- Sits between a round frame tube and a flat joint face where a trolley's struts pivot.
- Tube: 19.05 mm, crossed at right angles by the pivot, an 8 mm shoulder screw.
- From the tube's axis to the joint plane: 13.75 mm. The neighbour beyond that plane is flat and turns against it.
- Motion: up to 160 degrees at each folding, by hand.
- Side thrust: about 50 N, from a 20 kg bag on a cross slope.
- Grit and water get in; nobody will grease it.
- 60,000 a year.

A tube cannot turn neatly against a flat, so this piece gives it one. One side is hollowed to the tube's 19.05 mm curve, and it sits 4.85 mm deep round the tube, so it cannot spin on the screw. All turning then happens on the flat side.

From flat to hollow it is 4.15 mm thick. With the tube's radius that makes 13.675 mm, just under 0.1 mm short of the joint plane, so the joint is free but does not rattle.

The flat has about 160 mm², so 50 N presses with only 0.3 MPa, and glass-filled nylon can run dry. At 60,000 a year it is moulded. A ring-shaped groove from the tube side splits the body into two walls of about 2 mm, which cool evenly and keep the flat side flat. The bore is 8.1 mm.

CAD program (OpenSCAD, mm):

```openscad
// Tube saddle. Flat on z = 0, hollowed for a 19 mm tube that lies along Y.

$fn = 96;

eps = 0.01;
strut_d = 19.05;
saddle_t = 4.15;
saddle_h = 9;
saddle_r = 9.8;
pivot_hole = 8.1;

// Revolves (radius, z) points about Z.
module turned(points) {
    rotate_extrude() polygon(points);
}

difference() {
    turned([
        [pivot_hole / 2, 0],
        [8.2, 0],
        [saddle_r - 0.2, 1.5],
        [saddle_r, saddle_h],
        [pivot_hole / 2, saddle_h]
    ]);

    turned([
        [6.2, 2.6],
        [7.6, 2.6],
        [7.8, saddle_h + eps],
        [6, saddle_h + eps]
    ]);

    translate([0, 0, saddle_t + strut_d / 2])
        rotate([90, 0, 0])
            cylinder(d = strut_d, h = 30, center = true);
}
```
